Technicians take this cover off to grease a robot's shoulder gear, so it must come away quickly and keep paper dust out; 450 are needed a year. From the shoulder axis, x forward and z up, the opening's rim follows two circles and their tangents, radius 109 at the axis and radius 87 at (−58, −97), and lies 1 mm below the gear's outer face, the gap being filled by a 1.5 mm foam seal. The gear's face has M4 threads, 7.5 deep, at 58 above and below the axis, and grease fittings standing up to 8 mm proud at 40 in front and behind; there is no load but knocks from trays.

Two screws are enough here, because soft foam needs little pressure and the gear offers threads near the middle. Two posts inside the cover stand on the gear's face, so tightening the screws can't crush the foam or bow the lid.

The cover is sand cast in A356: it takes knocks, and posts and rounded edges come with the casting. The rim and the posts' feet are cast 2 mm long and milled level in one cut. It stands 14 mm high with a 4 mm roof, which leaves 10 mm inside over the 8 mm grease fittings. The rim wall is about 5 mm, drafted 2° to leave the sand, and the outer edge is rounded to 9 mm so that trays slide off.

The screw heads sit 5 mm deep, below the surface. Under them 9 mm is clamped, so an M4 × 16 enters the gear by 7 mm. Three raised pads with small dimples complete the outside.

The part in build123d (millimetres):

```python
"""Left shoulder cover.

Drawn in its place on the robot: x forward, y outward from the gear, z up.
The shoulder axis runs along y through x = 130, z = 450, and the gear's outer face is at y = 156.
"""

import math
from collections import namedtuple
from functools import cache
from build123d import *

J2_AT = (130, 450)  # the shoulder axis (x, z)
ARM_LENGTH = 565
J3_AT = (0, ARM_LENGTH)
STOCK = 2.5  # machining allowance on castings
LEAD_IN = 0.5
GASKET = 1
PITCH = {3: 0.5, 4: 0.7, 5: 0.8, 6: 1, 8: 1.25, 10: 1.5, 12: 1.75}
TAP_DRILL = {3: 2.5, 4: 3.3, 5: 4.2, 6: 5, 8: 6.8, 10: 8.5, 12: 10.2}
CLEAR = {3: 3.4, 4: 4.5, 5: 5.5, 6: 6.6, 8: 9, 12: 14}


def ring(pcd, count, start=0, at=(0, 0)):
    return [(at[0] + pcd / 2 * math.cos(a), at[1] + pcd / 2 * math.sin(a)) for a in (math.radians(start + 360 * k / count) for k in range(count))]


def grid(us, vs):
    return [(u, v) for u in us for v in vs]


def oblong(u0, u1, v0, v1, r=0):
    return [(u0 + r, v0 + r, r), (u1 - r, v0 + r, r), (u1 - r, v1 - r, r), (u0 + r, v1 - r, r)]


Reducer = namedtuple("Reducer", "size ratio d thick flange pcd count m out_d out_long out_pcd out_count out_m shaft bore reach grams")
REDUCERS = {
    "J1": Reducer(440, 80, 190, 35, 35, 178, 16, 6, 156, 26, 128, 12, 8, 60, 46, 24, 11500),
    "J2": Reducer(780, 170, 190, 47, 36, 178, 16, 6, 156, 26, 128, 12, 8, 40, 19, 0, 10000),
    "J3": Reducer(40, 100, 170, 26, 20, 158, 16, 6, 138, 24, 116, 8, 8, 60, 46, 11, 7000),
    "J4": Reducer(130, 55, 115, 40, 40, 106, 12, 5, 94, 10, 80, 6, 6, 46, 34, 25, 3000),
    "J5": Reducer(20, 50, 90, 14, 14, 83, 12, 3, 70, 16, 52, 12, 4, 14, 0, 12, 1200),
    "J6": Reducer(17, 50, 80, 12, 12, 74, 6, 3, 66, 18, 57, 8, 3, 10, 0, 31, 900),
}
R1, R2, R3, R4, R5, R6 = REDUCERS.values()
BELT_PITCH = 5  # HTD 5M
Pulley = namedtuple("Pulley", "teeth face rim bore")
PULLEYS = {"54": Pulley(54, 15, 2, R1.shaft), "36": Pulley(36, 15.5, 2, 19), "40": Pulley(40, 14.5, 2, R4.shaft), "25": Pulley(25, 14.5, 2, 14),
           "32": Pulley(32, 9.5, 1.5, 14), "20": Pulley(20, 9.5, 1.5, 11), "18": Pulley(18, 9.5, 1.5, 8)}
Belt = namedtuple("Belt", "driver driven length wide")
BELTS = {"J1": Belt("36", "54", 400, 15), "J3": Belt("36", "54", 615, 15), "J4": Belt("25", "40", 305, 12), "J5": Belt("20", "32", 400, 9), "J6": Belt("18", "18", 480, 9)}


def pitch_radius(pulley):
    return PULLEYS[pulley].teeth * BELT_PITCH / (2 * math.pi)


def centres(joint):
    """The distance between the shafts at which the joint's belt is taut."""
    belt = BELTS[joint]
    a, b = pitch_radius(belt.driver), pitch_radius(belt.driven)
    free = belt.length - math.pi * (a + b)
    return round((free + math.sqrt(free**2 - 8 * (b - a) ** 2)) / 4, 1)


J3_BELT_ANGLE = 254
J3_MOTOR_AT = ring(2 * centres("J3"), 1, J3_BELT_ANGLE, J3_AT)[0]
SHOULDER_CHEEK = [(*J2_AT, 109), (72, 353, 87)]  # at the covers
SHOULDER_SEAT = 155
LID_HIGH, LID_EDGE, LID_WALL, PAD_HIGH, RIM_INSET = 14, 9, 4, 3, 7
SHOULDER_RIM_SCREWS = [(70, 533), (180, 536), (223, 441), (166, 344), (83, 275), (-8, 331), (14, 437)]
SHOULDER_POSTS = ring(116, 2, 90, J2_AT)
ELBOW_CHEEK = [(*J3_AT, 98), (-16, 564, 92), (*J3_MOTOR_AT, 62)]  # at the covers
ELBOW_SEAT = 126
ELBOW_RIM_SCREWS = [(12, 660), (80, 540), (26, 419), (-62, 320), (-104, 445), (-99, 573)]
ELBOW_POSTS = [(0, 635), (-32, 520), (-36, 474)]
FORE_HIGH = 63
OPTION_COVER = oblong(-215, -100, -40, 40, 9)
OPTION_SCREWS = grid((-208, -107), (-33, 33))
OPTION_BLANK = Plane((-100.2, 0, -67.5), x_dir=(0, 1, 0), z_dir=Vector(1, 0, 0).rotate(Axis.Y, 2))  # on the drafted front
HAND_SOCKET_AT, HAND_SOCKET_D, HAND_SOCKET_WALL = (-160, -12), 15, 2.5  # eight inputs from the gripper; it goes in from inside, wired
WAYS = {"+X": (1, 0, 0), "-X": (-1, 0, 0), "+Y": (0, 1, 0), "-Y": (0, -1, 0), "+Z": (0, 0, 1), "-Z": (0, 0, -1)}


def spot(way, level, at=(0, 0)):
    """The point (u, v) on the face that looks along way. A slanted face is given as a Plane."""
    if isinstance(way, Plane):
        return way.from_local_coords((*at, level))
    u, v = at
    return Vector({"X": (level, u, v), "Y": (u, level, v), "Z": (u, v, level)}[way[1]])


def seat(way, level, at=(0, 0), turn=0):
    """The plane at that point, its x turned from u toward v."""
    toward = spot(way, 0, ring(2, 1, turn)[0]) - spot(way, 0)
    return Plane(spot(way, level, at), x_dir=toward, z_dir=way.z_dir if isinstance(way, Plane) else WAYS[way])


def inset(outline, by):
    return [(u, v, r - by) for u, v, r in outline]


def tangents(outline):
    """The outward direction, as an angle, of the straight that leaves each circle."""
    return [math.atan2(b[1] - a[1], b[0] - a[0]) - math.acos((a[2] - b[2]) / math.dist(a[:2], b[:2])) for a, b in zip(outline, outline[1:] + outline[:1])]


def corners(outline):
    """Start, middle and end of the arc on each circle."""
    out, angles = [], tangents(outline)
    for (u, v, r), a, b in zip(outline, angles[-1:] + angles, angles):
        sweep = (b - a) % math.tau if r >= 0 else -((a - b) % math.tau)
        out.append([(u + r * math.cos(a + sweep * f), v + r * math.sin(a + sweep * f)) for f in (0, 0.5, 1)])
    return out


def on_rim(outline, points, by=RIM_INSET):
    """Each point set square to the nearest edge, at that distance inside it."""
    ways, out = ring(2, 1440), []
    for u, v in points:
        gap, c, s = min((max(c * (a - u) + s * (b - v) + r for a, b, r in outline), c, s) for c, s in ways)
        out.append((round(u + c * (gap - by), 1), round(v + s * (gap - by), 1)))
    return out


def flat(outline):
    """The outline as a face on the XY plane."""
    if len(outline) == 1:
        return Face(Wire.make_circle(outline[0][2], Plane((*outline[0][:2], 0))))
    arcs, edges = corners(outline), []
    for (_, _, r), arc, following in zip(outline, arcs, arcs[1:] + arcs[:1]):
        if r:
            edges.append(Edge.make_three_point_arc(*arc))
        edges.append(Edge.make_line(arc[2], following[0]))
    return Face(Wire(edges))


def prism(outline, way, start, end, draft=0, edge=0, root=0):
    """The outline extruded along way from start to end, with draft; edge rounds the far end and root the near one."""
    if not isinstance(way, Plane) and way in ("-X", "+Y", "-Z"):
        outline = [(u, -v, r) for u, v, r in reversed(outline)]
    with BuildPart() as body:
        extrude(flat(outline), abs(end - start), dir=(0, 0, 1), taper=draft)
        if edge:
            fillet(body.faces().sort_by(Axis.Z)[-1].edges(), edge)
        if root:
            fillet(body.faces().sort_by(Axis.Z)[0].edges(), root)
    return seat(way, start) * body.solid()


def rods(d, way, start, end, points=((0, 0),), draft=0):
    return [prism([(*p, d / 2)], way, start, end, draft) for p in points]


def chamfered(profile):
    """A turned profile of (radius, z) or (radius, z, chamfer) as plain points."""
    out = []
    for before, here, after in zip(profile[-1:] + profile, profile, profile[1:] + profile[:1]):
        for other in (before, after) if len(here) > 2 else ():
            f = here[2] / math.dist(here[:2], other[:2])
            out.append((here[0] + (other[0] - here[0]) * f, here[1] + (other[1] - here[1]) * f))
        if len(here) == 2:
            out.append(here)
    return out


def turned(profile):
    with BuildPart() as body:
        with BuildSketch(Plane.XZ):
            Polygon(*chamfered(profile), align=None)
        revolve(axis=Axis.Z)
    return body.solid()


def sleeve(bore, outside, z0, z1):
    return turned([(bore / 2, z0), (outside / 2, z0), (outside / 2, z1), (bore / 2, z1)])


Facing = namedtuple("Facing", "what way level outline stock", defaults=(STOCK,))
Pocket = namedtuple("Pocket", "what way level outline depth")
Bore = namedtuple("Bore", "what way level at d depth cored fit", defaults=(True,))
BackFace = namedtuple("BackFace", "what way level at d opening far", defaults=(0,))  # a face behind a wall, cut through its opening; far: a smaller one that the cutter sinks into
LineBore = namedtuple("LineBore", "what way level at d depth opening", defaults=(0,))  # finished through the opening on the far side, in one set-up with the seat there
Track = namedtuple("Track", "what way level radii swing depth corner")  # a curved groove about the origin, to both sides of u
SideCut = namedtuple("SideCut", "what way level outline depth away")  # a recess in a side wall, swept by a disc cutter that comes from away
Holes = namedtuple("Holes", "what way level points d depth")
Spots = namedtuple("Spots", "what way level points d depth")  # counterbores and spot faces
Reamed = namedtuple("Reamed", "what way level points d depth")
Taps = namedtuple("Taps", "what way level points d depth")


def curved(track):
    with BuildSketch(seat(track.way, track.level)) as groove:
        with BuildLine():
            inner = CenterArc((0, 0), track.radii[0] + track.corner, -track.swing, 2 * track.swing)
            outer = CenterArc((0, 0), track.radii[1] - track.corner, -track.swing, 2 * track.swing)
            for end in (0, 1):
                Line(inner @ end, outer @ end)
        make_face()
        offset(amount=track.corner)
    return Solid.extrude(groove.sketch.face(), seat(track.way, 0).z_dir * -track.depth)


def drilled_depth(cut):
    return cut.depth + (3 * PITCH[cut.d] if isinstance(cut, Taps) else 2 if isinstance(cut, Reamed) and cut.d > 5 else 0)


def drill_size(cut):
    return TAP_DRILL[cut.d] if isinstance(cut, Taps) else round(cut.d) - (0.2 if cut.d > 5 else 0.1) if isinstance(cut, Reamed) else cut.d


def drill_point(d):
    return d / 2 * math.tan(math.radians(20))


def removed(cut):
    """The solids that a machined feature takes away."""
    if isinstance(cut, Facing):
        return [prism(cut.outline, cut.way, cut.level, cut.level + cut.stock + 3)]
    if isinstance(cut, Pocket):
        return [prism(cut.outline, cut.way, cut.level, cut.level + cut.depth + 1).translate(seat(cut.way, 0).z_dir * -cut.depth)]
    if isinstance(cut, SideCut):
        return [prism(cut.outline, opposite(cut.way), cut.level, cut.level + cut.depth)]
    if isinstance(cut, Track):
        return [curved(cut)]
    r = cut.d / 2
    if isinstance(cut, BackFace):
        return [seat(cut.way, cut.level, cut.at) * sleeve(0, cut.d, -4, 0)]
    if isinstance(cut, LineBore):
        return [seat(cut.way, cut.level, cut.at) * sleeve(0, cut.d, -cut.depth, 0)]
    if isinstance(cut, Bore):
        mouth = [(r, -LEAD_IN), (r + LEAD_IN, 0)] if cut.fit else [(r, 0)]
        return [seat(cut.way, cut.level, cut.at) * turned([(0, -cut.depth), (r, -cut.depth), *mouth, (0, 0)])]
    if isinstance(cut, Spots):
        tool = sleeve(0, cut.d, -cut.depth, 1)
    else:
        core, deep = drill_size(cut) / 2, drilled_depth(cut)
        step = [] if isinstance(cut, Holes) else [(core, -cut.depth)] * (deep > cut.depth) + [(r, -cut.depth)]
        tool = turned([(0, -deep - drill_point(2 * core)), (core, -deep), *step, (r, 0.5), (0, 0.5)])
    return [seat(cut.way, cut.level, p) * tool for p in cut.points]


Casting = namedtuple("Casting", "body cores prints")


def hollowed(body, room, mouth, way, level):
    """A shell whose room is a core, with its print under the mouth."""
    core_print = prism(mouth, way, level, level + 15, 3)
    return Casting(body, [room + core_print], [core_print])


def poured(casting):
    with BuildPart() as metal:
        add(casting.body)
        for core in casting.cores:
            add(core, mode=Mode.SUBTRACT)
    return metal.part


Lid = namedtuple("Lid", "outline way level high edge screws pads")
LIDS = {
    "left shoulder": Lid(SHOULDER_CHEEK, "+Y", SHOULDER_SEAT + GASKET, LID_HIGH, LID_EDGE, SHOULDER_POSTS, [grid((205,), (430, 470)), grid((55,), (430, 470)), grid((56, 86), (327,))]),
    "right shoulder": Lid(SHOULDER_CHEEK, "-Y", -SHOULDER_SEAT - GASKET, LID_HIGH, LID_EDGE, on_rim(SHOULDER_CHEEK, SHOULDER_RIM_SCREWS), [grid((112, 142), (450,)), grid((50, 80), (350,))]),
    "left elbow": Lid(ELBOW_CHEEK, "+Y", ELBOW_SEAT + GASKET, LID_HIGH, LID_EDGE, ELBOW_POSTS, [[(24, 495), (14, 461)], [(-76, 520), (-86, 486)]]),
    "right elbow": Lid(ELBOW_CHEEK, "-Y", -ELBOW_SEAT - GASKET, LID_HIGH, LID_EDGE, on_rim(ELBOW_CHEEK, ELBOW_RIM_SCREWS), [[(24, 495), (14, 461)], [(-72, 513), (-82, 479)]]),
    "option": Lid(OPTION_COVER, "-Z", -FORE_HIGH - 0.5, 11, 3, OPTION_SCREWS, []),
}
LID_SINK = 5  # screw heads lie this deep


def opposite(way):
    return {"+": "-", "-": "+"}[way[0]] + way[1]


@cache
def cast_lid(name):
    lid = LIDS[name]
    out = 1 if lid.way[0] == "+" else -1
    low, top = lid.level - 2 * out, lid.level + lid.high * out
    with BuildPart() as room:
        add(prism(inset(lid.outline, LID_WALL + 1), lid.way, low - out, top - LID_WALL * out, 2, max(lid.edge - LID_WALL, 2)))
        add(rods(13, opposite(lid.way), top, low - 2 * out, lid.screws, 3), mode=Mode.SUBTRACT)
    with BuildPart() as body:
        add(prism(lid.outline, lid.way, low, top, 2, lid.edge))
        for ends in lid.pads:
            add(prism([(*end, 6.5) for end in ends], lid.way, top - out, top + PAD_HIGH * out, 10, 1))
    return hollowed(body.part, room.part, inset(lid.outline, LID_WALL + 0.5), opposite(lid.way), low)


def cuts_lid(name):
    lid = LIDS[name]
    out = 1 if lid.way[0] == "+" else -1
    top = lid.level + lid.high * out
    if lid.pads:
        more = [Spots("pad dimples", lid.way, top + PAD_HIGH * out, sum(lid.pads, []), 4, 2.5)]
    else:
        more = [Spots("hand socket seat", "+Z", top + LID_WALL, [HAND_SOCKET_AT], 22, LID_WALL - HAND_SOCKET_WALL), Holes("hand socket", lid.way, top, [HAND_SOCKET_AT], HAND_SOCKET_D + 0.2, LID_WALL + 1),
                Taps("blanking screw", OPTION_BLANK, 0, [(0, 0)], 4, 9)]
    return [Facing("seat", opposite(lid.way), lid.level, inset(lid.outline, -8), 2), Holes("screws", opposite(lid.way), lid.level, lid.screws, CLEAR[4], lid.high - LID_SINK + 1),
            Spots("screw heads", lid.way, top, lid.screws, 8, LID_SINK), *more]


name = "left shoulder"
blank = poured(cast_lid(name))
cuts = cuts_lid(name)

with BuildPart() as piece:
    add(blank)
    for kinds in ((Facing, Pocket, SideCut, BackFace, LineBore), (Bore, Spots, Track), (Holes, Reamed, Taps)):
        if tools := [tool for cut in cuts if isinstance(cut, kinds) for tool in removed(cut)]:
            add(tools, mode=Mode.SUBTRACT)

result = piece.part
```
